This gear takes the motor's torque into three planets: 13.3 N m at peak, up to 1,800 rpm, in grease. 1,000 a year.

Depths run from its front end. A 6 x 15 x 5 ball bearing supports it over the first 5 mm; the inner ring must slide on. The planets have 42 teeth, module 0.7, 25 degrees, shift -0.5, at 18.9 mm centre distance, and lie 6.1 to 19.1 mm deep. The stage needs 12 sun teeth. From 20.7 mm on, an aluminium rotor hub takes the drive. Its bore can be broached to any toothed form up to 9.6 mm in diameter, 9.8 mm deep, and the joint is bonded.

A 2.5 mm sensor rod, turning at a different speed, runs through the centre of the whole gear.

Twelve small teeth carry everything, so the flanks must be hard over a tough core: 16MnCr5, hobbed and carburised. A profile shift of +0.5 thickens the teeth and matches the planets at 18.9 mm.

The same teeth run on into the hub as its spline, with tips cut down to 9.58 mm, so one hobbing pass makes both. Over about 8.5 mm of contact the aluminium sees some 32 MPa.

The bore is 3 mm and leaves 0.25 mm round the rod. The core at the tooth roots is 7.35 mm, and its shear at peak is 176 MPa. The front journal is ground to 5.98 mm, so the bearing slides on. A 7.2 mm collar behind it lies below the tooth roots and lets the hob run out freely. Overall length is 30 mm.

CAD program (CadQuery, mm):

```python
"""Sun. Its journal runs in the carrier; its teeth run on, with shortened tips, as the spline that the rotor hub drives.

Drawn about Z with its front end at z = 7.5, so z is the depth from that end plus 7.5.
"""

import math
import cadquery as cq

FINE_BOND = 0.02
BEARING_FIT = 0.01
LEAD_IN = 0.5
MODULE, PRESSURE_ANGLE, SHIFT, BACKLASH = 0.7, 25, 0.5, 0.02
SUN_TEETH = 12
SUN_TIP, SUN_ROOT = 5.15, MODULE * (SUN_TEETH / 2 + SHIFT - 1.25)  # the tips are shortened, so that they keep a land
PLANET_Z, PLANET_W = 13.6, 13
TEETH_Z = (PLANET_Z - 0.4, PLANET_Z + PLANET_W + 0.4)
SUN_BORE, SUN_COLLAR_R, SPLINE_R, SPLINE_Z = 3, 3.6, (3.85, 4.8), (28.2, 37.5)
FRONT_BEARING = (6, 15, 5)
FRONT_BEARING_Z = 7.5
FRONT_BEARING_END = FRONT_BEARING_Z + FRONT_BEARING[2]


def polar(radius, angle):
    return radius * math.cos(math.radians(angle)), radius * math.sin(math.radians(angle))


def spread(count, start=0):
    return [start + 360 * k / count for k in range(count)]


def flank_points(teeth, shift, thinning, inner, outer):
    """One involute flank from radius inner to outer, as (radius, half angle of the tooth)."""
    pressure, pitch_r = math.radians(PRESSURE_ANGLE), MODULE * teeth / 2
    base = pitch_r * math.cos(pressure)
    thickness = MODULE * (math.pi / 2 + 2 * shift * math.tan(pressure)) - thinning
    radii = [base + (outer - base) * f for f in (0, 0.15, 0.4, 0.7, 1)]
    involute = lambda angle: math.tan(angle) - angle
    flank = [
        (r, math.degrees(thickness / 2 / pitch_r + involute(pressure) - involute(math.acos(min(1, base / r)))))
        for r in radii
    ]
    return [(inner, flank[0][1])] + flank  # radial below the base circle


def gear_outline(sketch, teeth, shift, thinning, inner, outer):
    """Involute teeth, the first on +X."""
    flank = flank_points(teeth, shift, thinning, inner, outer)
    sketch = sketch.moveTo(*polar(inner, -flank[0][1]))
    for angle in spread(teeth):
        rising, falling = ([polar(r, angle + side * half) for r, half in flank] for side in (-1, 1))
        sketch = (
            sketch.lineTo(*rising[1])
            .spline(rising[2:], includeCurrent=True)
            .threePointArc(polar(outer, angle), falling[-1])
            .spline(falling[-2:0:-1], includeCurrent=True)
            .lineTo(*falling[0])
            .threePointArc(polar(inner, angle + 180 / teeth), polar(inner, angle + 360 / teeth - flank[0][1]))
        )
    return sketch.close()


SUN_JOURNAL_R, SUN_SPLINE_R = (FRONT_BEARING[0] - 2 * BEARING_FIT) / 2, SPLINE_R[1] - FINE_BOND / 2
SUN_SECTION = [
    (SUN_BORE / 2, FRONT_BEARING_Z),
    (SUN_JOURNAL_R - LEAD_IN, FRONT_BEARING_Z), (SUN_JOURNAL_R, FRONT_BEARING_Z + LEAD_IN),
    (SUN_JOURNAL_R, FRONT_BEARING_END), (SUN_COLLAR_R, FRONT_BEARING_END),
    (SUN_COLLAR_R, TEETH_Z[0]),
    (SUN_TIP - LEAD_IN, TEETH_Z[0]), (SUN_TIP, TEETH_Z[0] + LEAD_IN),
    (SUN_TIP, SPLINE_Z[0]), (SUN_SPLINE_R, SPLINE_Z[0]),
    (SUN_SPLINE_R, SPLINE_Z[1] - LEAD_IN), (SUN_SPLINE_R - LEAD_IN, SPLINE_Z[1]),
    (SUN_BORE / 2, SPLINE_Z[1]),
]


def tooth_gaps(teeth, shift, root, tip, z0, z1):
    blank = cq.Workplane("XY", origin=(0, 0, z0)).circle(tip + 1)
    return gear_outline(blank, teeth, shift, BACKLASH, root, tip + 0.05).extrude(z1 - z0)


# The relief of the flanks is hobbed, but not drawn: against the sun's wind-up, the teeth are 0.004 thinner from 6 mm behind their front end, and 0.012 thinner from 10 mm
sun = (
    cq.Workplane("XZ")
    .polyline(SUN_SECTION)
    .close()
    .revolve(360, (0, 0, 0), (0, 1, 0))
    .cut(tooth_gaps(SUN_TEETH, SHIFT, SUN_ROOT, SUN_TIP, TEETH_Z[0], SPLINE_Z[1]))
)

result = sun
```
